This shell holds the sprung wheel arm of a robot vacuum to the chassis. Datum: arm pivot; x rear, y up, z outboard; mm.

- Pivot pin: 3 diameter, pressed in, 4.5 head seated at z 10.3. Arm sleeve ends at z -2.
- Arm swings up 22°. Its lug, out to z 14.6, must stop at y -0.6 and y 37.2, from x 57 back. Estimated blow: 155 N.
- Gearbox face z 9, with a stub to z 12 at (38.1, 9.6), arm down. Raised motor case: radius 16 at (17.1, 19.5).
- Raised tyre: 72 diameter at (78.4, 12.9), z -28.7 to -13.7. Raised fender top: y 49.3. Raised spring horn: 3.6 diameter at (3.2, 40.1), z 1.5 to 7.2, its barb forward to x 0.2.
- Spring loop at (89.2, 45), z 3.5, pulls 17.4 N forward.
- Inner cover meets at z -36: 2.6 screws at (24.5, 50.3) and (46, 52), 2 mm upright screw at x -1.7, z 1. The cover's front wall, at x 0, fills y 4.4 to 24.6 out to z 3.3 and takes the 2 mm screw.
- Chassis screws, 3 mm upright: x -6.9, z 7.5, seat y 18; x 94.6, z 12.8, seat y 37.7.
- 300,000 a year.

The stops decide this part, because a blow of 155 N lands on a thin wall. ABS takes knocks and moulds cheaply at this volume, so the shell is injection moulded with 1.8 mm walls.

It is a hood open below and inboard, drafted 0.6 degrees from the joint at z -36. Each stop is a sill standing in from the outer wall to z 10.8, so it overlaps the lug by 3.8 mm. The wall thickens toward both sills, and three 1.4 mm gussets tie the upper one to the roof. Two more ribs stand about half a millimetre over the raised fender and catch it under overload.

A window stays open over the gearbox's stub through the whole swing. The roof is cut away over the tyre. The pin's hole is 2.96 mm where it grips, under the head, and opens to 3.1 mm toward the arm. The spring's post carries a barb that keeps the loop on. Two ears take the chassis screws.

The part in build123d (millimetres):

```python
"""Left housing."""

import math
from functools import cache
from build123d import *

TRAVEL = 22  # of the arm: 30 mm at the wheel
WALL, DRAFT, DEEP_DRAFT = 1.8, 1, 0.6


def step(start, length, angle):
    return start[0] + length * math.cos(math.radians(angle)), start[1] + length * math.sin(math.radians(angle))


def swung(point, angle):
    """A point turned about the arm's pivot."""
    return step((0, 0), math.hypot(*point), math.degrees(math.atan2(point[1], point[0])) + angle)


STAGES = [(0.5, 12, 48, 0.3, 4, -8), (0.6, 19, 45, 0, 3.6, -43), (0.8, 13, 31, 0.3, 4.8, 3), (0.8, 13, 29, 0.3, 7, -62)]
SHAFTS = [(23.2, 11.7)]
for module, small, large, _, _, way in STAGES:
    SHAFTS.append(step(SHAFTS[-1], module * (small + large) / 2, way))
MOTOR, *PINS, AXLE = SHAFTS
COVER_Z = 9
CASE_SCREWS = [(59.9, -21.2), (86.2, -3.8), (26.3, -2.3), (53, 15.4)]
CASE = [(*MOTOR, 16), (19, 5, 10), (30, -14.3, -6.3), (44, -10.6, 8), (76, -18, 15), (*AXLE, 14.4), (90.6, -6.9, -1),
        (*CASE_SCREWS[1], 4.2), (*PINS[2], 15.5), (26, 14, 13.7)]
FENDER_Y = 49.1
SILL_X = 57
SILL_Y = (-0.6, 37.2)
SILL_Z = 10.8
HAUNCH_Z, HAUNCH_H, GUSSET_XS, GUSSET_T = 15.2, 14, (58, 64, 70), 1.4  # back the sills
ROOF_STOP_XS, ROOF_STOP_Y = (81, 85.5), FENDER_Y + 0.6  # ribs on which the fender lands under overload
SEAM_Z, ROOF_Z, HEM_Y, CREASE_Y, LEDGE_Y, REAR_X = -36, -12, -3, 46, 26, 91.4
HOOD = [(-40, -40), (REAR_X, -40), (REAR_X, 53.1), (72, 53.7), (31, 51.9), (14.2, 50.6), (11.8, 47.6), (0.6, 47.6),
        (0.6, LEDGE_Y + 0.4), (-40, LEDGE_Y + 0.4)]  # side outline at the seam; front and hem are trimmed from it
FACET = ((5, 12.5), (50, 17))  # x and z of the outer wall's flat front
CROWN = (70, 18)  # where its curve runs out
WINDOW = [(22, 15, 12.2), (34.7, 9, 6.2), (31.5, 21.7, 8.4), (23, 28, 2.1), (19.3, 28.3, -1.4), (11.5, 24, 1.4)]
PANEL_X, PANEL_Y, PANEL_DEPTH = (29.6, 48.8), 19.4, 0.8
SHELF_X, SHELF_Z, BAND_SLOPE = 46, 11.5, 0.2
CORNER_STEP = (49.4, 49.7, 14.2)
TERRACES = [(45.8, 17), (45.9, 14), (47.5, 13.9), (48.4, 12), (48.9, 11.9), (49.6, 10), (50.1, 9.9), (52, 5)]  # y and z at the panel's edge
TERRACES_INSIDE = [(44, 17), (44.2, 12.2), (46.3, 12.1), (50.4, 4)]
FRONT_X, FRONT_RIB = -4.3, (-1.7, 0.5)
FRONT_WALL_Y = (4.4, LEDGE_Y + 0.4 - WALL)
FRONT_SEAM_Z = 3.3
LEDGE_SCREW = (-1.7, 1)
STRIP_CREASE_Y = 16
FIN_X, FIN_Y, FIN_Z = 96.9, (25.1, 51.2), 8.5
EAR_HOLE = 3.2
FRONT_EAR = ((-10.3, -1), (11.8, 18), (4, 11.4))  # x, y and z from and to
REAR_EAR = ((90, 98.1), (34, 37.7), (FIN_Z - WALL, 16.6))
EAR_HOLES = [(-6.9, 7.5), (94.6, 12.8)]  # x and z
ROOF_SCREWS, ROOF_BOSS_D = [(24.5, 50.3), (46, 52)], 5.2
PIVOT_D = 3
PIVOT_HEAD_D = 4.5
PIVOT_HEAD_Z = 10.3
PIVOT_KNURL = 8
SLEEVE_Z = -2
END_PLAY = 0.3
ANCHOR = (89.2, 45)
POST_D = 3.6
BARB = 1.2
SPRING_Z = 3.5
BARB_Z = (SPRING_Z - 2, SPRING_Z - 0.7)
TAPPING_PILOT = 2.1
PILOT_DEPTH = 9.2
SMALL_CLEAR = 2.4
CUT = Mode.SUBTRACT
ON_BASE = (Align.CENTER, Align.CENTER, Align.MIN)


def tangent_outline(circles, inset=0):
    """Circles, taken anticlockwise, joined by their common tangents."""
    circles = [((x, y), r - inset) for x, y, r in circles]
    pairs = list(zip(circles, circles[1:] + circles[:1]))
    normals = [math.degrees(math.atan2(b[1] - a[1], b[0] - a[0]) - math.acos((r - q) / math.dist(a, b))) for (a, r), (b, q) in pairs]
    with BuildSketch() as sketch:
        with BuildLine():
            for k, ((a, r), (b, q)) in enumerate(pairs):
                if r:
                    sweep = (normals[k] - normals[k - 1]) % math.copysign(360, r)
                    ThreePointArc(*[step(a, r, normals[k - 1] + sweep * share) for share in (0, 0.5, 1)])
                Line(step(a, r, normals[k]), step(b, q, normals[k]))
        make_face()
    return sketch.sketch


def polygon(points, inset=0):
    with BuildSketch() as sketch:
        Polygon(*points, align=None)
        if inset:
            offset(amount=-inset, kind=Kind.INTERSECTION)
    return sketch.sketch


def rectangle(xs, ys, radius=0):
    with BuildSketch() as sketch:
        with Locations((sum(xs) / 2, sum(ys) / 2)):
            Rectangle(abs(xs[1] - xs[0]), abs(ys[1] - ys[0]))
        if radius:
            fillet(sketch.vertices(), radius)
    return sketch.sketch


def around(middle, size):
    return middle - size / 2, middle + size / 2


def pad(sketch, z0, z1, draft=DRAFT, mode=Mode.ADD):
    """Extrudes a sketch from z0 up or down to z1, narrowing by the draft."""
    solid = extrude(sketch, abs(z1 - z0), taper=draft, mode=Mode.PRIVATE)
    solid = Pos(0, 0, z0) * (solid if z1 > z0 else solid.mirror(Plane.XY))
    if mode != Mode.PRIVATE:
        add(solid, mode=mode)
    return solid


def boss(places, diameter, z0, z1, draft=DRAFT, mode=Mode.ADD):
    """Round bosses from z0 up or down to z1, narrowing by the draft."""
    high = abs(z1 - z0)
    with Locations(*[Location((*place, z0), (0 if z1 > z0 else 180, 0, 0)) for place in places]):
        if draft:
            Cone(diameter / 2, diameter / 2 - high * math.tan(math.radians(draft)), high, align=ON_BASE, mode=mode)
        else:
            Cylinder(diameter / 2, high, align=ON_BASE, mode=mode)


def bore(places, diameter, z0, z1, draft=0):
    boss(places, diameter, z0, z1, draft, CUT)


def plan(y):
    """The level plane at height y, drawn on in x and z."""
    return Plane.XZ.offset(-y)


FACET_SLOPE = (FACET[1][1] - FACET[0][1]) / (FACET[1][0] - FACET[0][0])
FACET_PLANE = Plane((FACET[0][0], 0, FACET[0][1]), x_dir=(1, 0, FACET_SLOPE), z_dir=(-FACET_SLOPE, 0, 1)).shift_origin(
    (0, 0, FACET[0][1] - FACET[0][0] * FACET_SLOPE))
ROOF_EDGE = [(50, SEAM_Z), (60, ROOF_Z), (87.5, ROOF_Z), (88.8, FIN_Z - WALL), (130, FIN_Z - WALL)]  # x and z: the roof narrows beside the wheel


def beyond_wall():
    """In plan, all that lies outboard of the curved wall."""
    with BuildSketch() as sketch:
        with BuildLine():
            Polyline(CROWN, (120, CROWN[1]), (120, 40), (-50, 40), (-50, FACET[0][1]), *FACET)
            TangentArc(FACET[1], CROWN, tangent=(1, FACET_SLOPE))
        make_face()
    return sketch.sketch


@cache
def hood(inset):
    """The housing's outer form, or the same so far inside it."""
    with BuildPart() as form:
        pad(polygon(HOOD, inset), SEAM_Z, CROWN[1] + 1, DEEP_DRAFT)
        extrude(Pos(0, 0, -inset) * (plan(60) * beyond_wall()), 110, mode=CUT)
        # the band above the crease leans in
        extrude(Pos(0, 0, 5 * BAND_SLOPE - inset) * (plan(CREASE_Y - 5) * beyond_wall()), 20, dir=(0, 1, -BAND_SLOPE), mode=CUT)
        # sunk panel over the window, and the shelf above it
        panel = rectangle((PANEL_X[0] - 0.5 - inset, PANEL_X[1] + 0.8 + inset), (PANEL_Y - 0.6 - inset, 60), 3 + inset)
        add(FACET_PLANE * pad(panel, 0.2 - inset, -PANEL_DEPTH - inset, 40, Mode.PRIVATE), mode=CUT)
        pad(rectangle((PANEL_X[0] + 0.3 - inset, SHELF_X + inset), (CREASE_Y - 0.7 - inset, 60)), 20, SHELF_Z - inset, 3, CUT)
        # terraces up to the front roof
        steps = TERRACES_INSIDE if inset else TERRACES
        terraces = polygon([*steps, (60, steps[-1][1]), (60, steps[0][1])])
        extrude(Plane.YZ.offset(PANEL_X[0] + 1 + inset) * terraces, 32, dir=(-1, -0.08, -FACET_SLOPE), mode=CUT)
        # bevel and step on the band's front corner
        bevel = Plane((SHELF_X, 49.2, 16), z_dir=(-0.26, 0.8, 0.55)).offset(-inset)
        band = pad(rectangle((SHELF_X - 2, REAR_X), (40, 60)), 0, 20, 0, Mode.PRIVATE)
        add(extrude(bevel * rectangle((-25, 25), (-25, 25)), 10, mode=Mode.PRIVATE) & band, mode=CUT)
        pad(rectangle((SHELF_X - 1, CORNER_STEP[0] + inset), (CORNER_STEP[1] - inset, 60)), 20, CORNER_STEP[2] - inset, 3, CUT)
        # the front strip is stepped in, and falls away to the pivot
        strip = polygon([(-45, 7 - inset), (STRIP_CREASE_Y, 12 - inset), (40, 12.3 - inset), (40, 20), (-45, 20)])
        extrude(Plane.YZ.offset(FACET[0][0] + inset) * strip, -50, mode=CUT)
    return form.part


def barb_window():
    """The opening in the rear fin over the spring post's barb."""
    edge = ANCHOR[0] + POST_D / 2 + 0.05
    return pad(rectangle((edge, edge + BARB + 0.7), around(ANCHOR[1], POST_D)), FIN_Z, BARB_Z[1], 0, Mode.PRIVATE)


def corner_opening():
    """The front corner is cut off for the robot's round outline, and leaves a three-sided opening."""
    side = polygon([(-7, LEDGE_Y + 0.1), (2, LEDGE_Y + 0.1), (10.6, 44.3), (11.6, 47), (11.6, 56), (-7, 56)])
    depth = polygon([(-8, -8), (3.5, -8), (12, 5), (12, 16), (-8, 16)])
    foot = pad(rectangle((-1, 3.2), (LEDGE_Y + 0.3, 34)), 15, -9, DEEP_DRAFT, Mode.PRIVATE)
    return (pad(side, 15, -9, 3, Mode.PRIVATE) + foot) & extrude(plan(60) * depth, 40, mode=Mode.PRIVATE)


def gearbox_way():
    """The gearbox swings out under the rear wall."""
    way = pad(rectangle((80, 130), (-40, FIN_Y[0] + 0.3)), FIN_Z - WALL - 1, SILL_Z, 3, Mode.PRIVATE).solid()
    return way.fillet(2, [way.faces().sort_by(Axis.Z)[-1].edges().sort_by(Axis.Y)[-1]])


def ear_step():
    """The front ear is stepped in above the front strip's crease."""
    return pad(rectangle((FRONT_EAR[0][0] - 1, FRONT_X), (STRIP_CREASE_Y, 20)), 13, FRONT_EAR[2][1] - 0.8, 3, Mode.PRIVATE)


def ledge_trim():
    """Behind its screw, the ledge is cut back to the front wall."""
    edge = [(-40, SEAM_Z - 1), (FRONT_RIB[0] + 0.7, SEAM_Z - 1), (FRONT_RIB[0] + 0.2, LEDGE_SCREW[1] - 6),
            (FRONT_X + 0.3, LEDGE_SCREW[1] - 2), (FRONT_X + 0.1, 6), (-5, 8), (-40, 8)]
    return extrude(plan(30) * polygon(edge), 8, mode=Mode.PRIVATE)


def ledge_hole(diameter, floor):
    """An upright hole for the ledge's screw."""
    return Solid.make_cylinder(diameter / 2, 60, Plane((LEDGE_SCREW[0], floor, LEDGE_SCREW[1]), z_dir=(0, 1, 0)))


@cache
def make_left_housing():
    with BuildPart() as housing:
        add(hood(0))
        boss(ROOF_SCREWS, ROOF_BOSS_D, SEAM_Z, SEAM_Z + PILOT_DEPTH + 1.3)
        with BuildPart(mode=CUT):  # the screw bosses run on under the roof as ribs
            add(hood(WALL))
            bore(ROOF_SCREWS, ROOF_BOSS_D, SEAM_Z, CROWN[1], -DEEP_DRAFT)
        bore(ROOF_SCREWS, TAPPING_PILOT, SEAM_Z, SEAM_Z + PILOT_DEPTH, DEEP_DRAFT)
        # open below, and trimmed to the front strip's edge
        edge = [(-0.3, HEM_Y + 3.3, 3.3), (110, HEM_Y, 0), (110, 60, 0), (FRONT_X, 60, 0), (FRONT_X, FRONT_EAR[1][0], 0)]
        pad(tangent_outline(edge), SEAM_Z - 1, 20, 0, Mode.INTERSECT)
        add([ledge_trim(), corner_opening()], mode=CUT)
        add(ledge_hole(SMALL_CLEAR, LEDGE_Y - 3), mode=CUT)
        # window over the motor's pad and the first gear's stub
        pad(tangent_outline(WINDOW), COVER_Z, 20, 0, CUT)
        add(FACET_PLANE * pad(tangent_outline(WINDOW, -0.7), 0.2, -0.7, 48, Mode.PRIVATE), mode=CUT)
        # rear fin; roof and rear wall leave room for wheel, fender and gearbox
        extrude(plan(60) * polygon([*ROOF_EDGE, (ROOF_EDGE[-1][0], SEAM_Z)]), 70, mode=CUT)
        pad(rectangle((REAR_X - 1.5, FIN_X), FIN_Y), FIN_Z - WALL, FIN_Z, 0)
        # the arm's two stops: the wall thickens toward each sill, and gussets tie the upper one to the roof
        in_wall = CROWN[1] - WALL / 2
        for edges, y, way in (((HEM_Y, SILL_Y[0] + 0.14), SILL_Y[0], 1), ((SILL_Y[1] - 0.14, SILL_Y[1] + WALL), SILL_Y[1], -1)):
            pad(rectangle((SILL_X, REAR_X - 1.5), edges), in_wall, SILL_Z)
            haunch = polygon([(y - way / 2, in_wall), (y - way / 2, HAUNCH_Z - 1), (y + way / 2, HAUNCH_Z), (y + way * HAUNCH_H, in_wall - 0.7),
                              (y + way * HAUNCH_H, in_wall)])
            extrude(Plane.YZ.offset(SILL_X + 0.3) * haunch, REAR_X - SILL_X - 2, dir=(1, 0, 0))
        pad(polygon([(REAR_X - 4.7, SILL_Y[0] - 0.4), (REAR_X - 1.6, SILL_Y[0] - 0.4), (REAR_X - 1.6, SILL_Y[0] + 6)]), in_wall, SILL_Z)
        for x in GUSSET_XS:
            add(pad(rectangle(around(x, GUSSET_T), (SILL_Y[1] + 1, 60)), in_wall, SILL_Z + 0.5, mode=Mode.PRIVATE) & hood(WALL / 2))
        # under overload the fender lands on two ribs of the roof, which the chassis backs
        for x in ROOF_STOP_XS:
            add(pad(rectangle(around(x, WALL), (ROOF_STOP_Y - 0.3, 60)), in_wall, ROOF_Z, DEEP_DRAFT, Mode.PRIVATE) & hood(WALL / 2))
        add(gearbox_way(), mode=CUT)
        # front wall and pivot boss
        pad(rectangle(FRONT_RIB, (2, LEDGE_Y - 0.3)), 10.4, FRONT_SEAM_Z + END_PLAY, 0.55)
        pad(rectangle(around(sum(FRONT_RIB) / 2, 2), (1, FRONT_WALL_Y[0])), 9.8, SLEEVE_Z + END_PLAY)
        boss([(0, 0)], -2 * HEM_Y - 0.1, 9.8, SLEEVE_Z + END_PLAY)
        bore([swung(MOTOR, TRAVEL)], 2 * CASE[0][2] + 1.7, SEAM_Z, COVER_Z + 0.4, DEEP_DRAFT)  # room for the raised arm
        bore([(0, 0)], PIVOT_D - 0.04, SLEEVE_Z, 13)
        bore([(0, 0)], PIVOT_D + 0.1, SLEEVE_Z, PIVOT_HEAD_Z - PIVOT_KNURL, DEEP_DRAFT)
        bore([(0, 0)], PIVOT_HEAD_D + 0.5, PIVOT_HEAD_Z, 13)
        # ears for the chassis screws
        for (xs, ys, zs), (x, z), order in zip((FRONT_EAR, REAR_EAR), EAR_HOLES, (-1, 1)):
            with BuildSketch(plan(ys[1] + 1), mode=Mode.PRIVATE) as ear:
                add(rectangle(xs, zs))
                fillet(ear.vertices().sort_by(Axis((0, 0, 0), (order, order, 0)))[-1], 3.4)
                with Locations((x, z)):
                    Circle(EAR_HOLE / 2, mode=CUT)
            add(pad(rectangle((xs[0] - 1, xs[1] + 1), ys), *zs[::order], mode=Mode.PRIVATE) & extrude(ear.sketch, 10, mode=Mode.PRIVATE))
        pad(rectangle((FRONT_X + 0.2, FRONT_RIB[0] - 0.2), around(sum(FRONT_EAR[1]) / 2, 3.2)), FRONT_EAR[2][0], COVER_Z, mode=CUT)
        add(ear_step(), mode=CUT)
        # spring post with its barb
        pad(rectangle((ANCHOR[0] - POST_D / 2 - 0.3, ANCHOR[0] + 0.6), around(ANCHOR[1], POST_D + 0.5)), CROWN[1] - 1.5, SPRING_Z + 0.9)
        boss([ANCHOR], POST_D, FIN_Z - WALL, BARB_Z[0])
        pad(rectangle((ANCHOR[0], ANCHOR[0] + POST_D / 2 + BARB), around(ANCHOR[1], 2)), *BARB_Z, 0)
        add(barb_window(), mode=CUT)
    return housing.part


result = make_left_housing()
```
